After the drive sprocket, a slack belt returns over a convex bend and down a 60° slope, and can buckle upward off its track. Something must hold its rollers down on each side. The pins follow a 202 mm radius about the bend's centre, from the top round to 60°. Rollers are 19.05 mm in diameter and run 11.4 to 19 mm from the casing wall's inner face. Another track lies above, with its underside at radius 234 mm. The belt runs both ways at 25 mm/s and pushes with tens of newtons; under pull it presses on its track instead. The rollers need nearly 2 mm of freedom. Production takes 600 a year.

The push is light, and a bent strip over the rollers is enough: 20 × 5 mm flat bar in S235, welded to the wall by its edge. It covers the rollers' full width.

Its lower face is at radius 213.3, or 11.3 mm from the pins. That leaves 1.8 mm over the rollers, so they turn freely but can't climb far. Along the arc, the upper face at 218.3 stays 16 mm below the next track.

The working arc runs from 8° past the top to the end of the bend at 60°. Since the belt runs both ways, both ends bend up by 15° with a 10 mm straight. Either way, a lifted roller slides in under the bar without striking its end.

CAD program (FreeCAD, mm):

```python
"""Neck return guide.

The origin is the bend's centre, in the middle of the bar's width. The wall's inner face lies at y = 10 on one side of the casing and at y = -10 on the other.
"""

import math

import FreeCAD as App
import Part
from FreeCAD import Vector

TRACK_W, TRACK_T = 20, 5  # flat bar of the tracks
INCLINE = 60
CURVE_R = 175  # inside radius of the neck (upper curve) and the knee (lower curve)
NECK_GUIDE_FROM = 8
TOE_L, TOE_R, TOE_ANGLE = 10, 10, 15  # the free end of every bar is bent away from the rollers
RETURN_H = 27
ROLLER_D = 19.05
GUIDE_PLAY = 1.8
OVER = ROLLER_D / 2 + GUIDE_PLAY


def toward(point, heading, length):
    angle = math.radians(heading)
    return point + Vector(length * math.cos(angle), 0, length * math.sin(angle))


def follow(point, heading, leg, share=1):
    """The point and heading after that share of a leg."""
    if not isinstance(leg, tuple):
        return toward(point, heading, leg * share), heading
    turn = leg[1] * share
    chord = 2 * leg[0] * math.sin(math.radians(abs(turn) / 2))
    return toward(point, heading + turn / 2, chord), heading + turn


def strip(point, heading, legs, start, end):
    """The section of a bent sheet or bar that lies from start to end on the left of a course."""
    near, far = [], []
    first = Part.makeLine(*(toward(point, heading + 90, left) for left in (start, end)))
    for leg in legs:
        marks = [follow(point, heading, leg, share) for share in (0, 0.5, 1)]
        for side, left in ((near, start), (far, end)):
            a, b, c = (toward(p, h + 90, left) for p, h in marks)
            side.append(Part.Arc(a, b, c).toShape() if isinstance(leg, tuple) else Part.makeLine(a, c))
        point, heading = marks[-1]
    last = Part.makeLine(*(toward(point, heading + 90, left) for left in (start, end)))
    return Part.Face(Part.Wire([first, *far, last, *reversed(near)]))


def formed(point, heading, legs, start, end, width):
    """Sheet or flat bar of one width, bent along a course in the side view."""
    section = strip(point, heading, legs, start, end)
    return section.translated(Vector(0, -width / 2, 0)).extrude(Vector(0, width, 0))


RETURN_R = CURVE_R + RETURN_H  # the return run climbs from under the sprocket to this radius in the neck
GUIDE_TOE = (OVER + TRACK_T + TOE_R, TOE_ANGLE)


def toe_first(point, heading, legs, toe, length):
    """The course with a toe ahead of it, so that a roller that sags or lifts runs onto the bar and doesn't strike its end."""
    radius, turn = toe
    heel, back = follow(point, heading + 180, (radius, -turn))
    return toward(heel, back, length), heading - turn, [length, toe, *legs]


def hold_down(point, heading, legs):
    """Flat bar over the rollers: belt pull would lift them out of a hollow bend, and a slack run that is pushed over the neck would buckle."""
    return formed(point, heading, legs, OVER, OVER + TRACK_T, TRACK_W)


def over_neck(radius, *onward):
    start = toward(Vector(0, 0, 0), 90 - NECK_GUIDE_FROM, radius)
    return toe_first(start, -NECK_GUIDE_FROM, [(radius, NECK_GUIDE_FROM - INCLINE), *onward], GUIDE_TOE, TOE_L)


result = hold_down(*over_neck(RETURN_R, GUIDE_TOE, TOE_L))
Part.show(result)
```
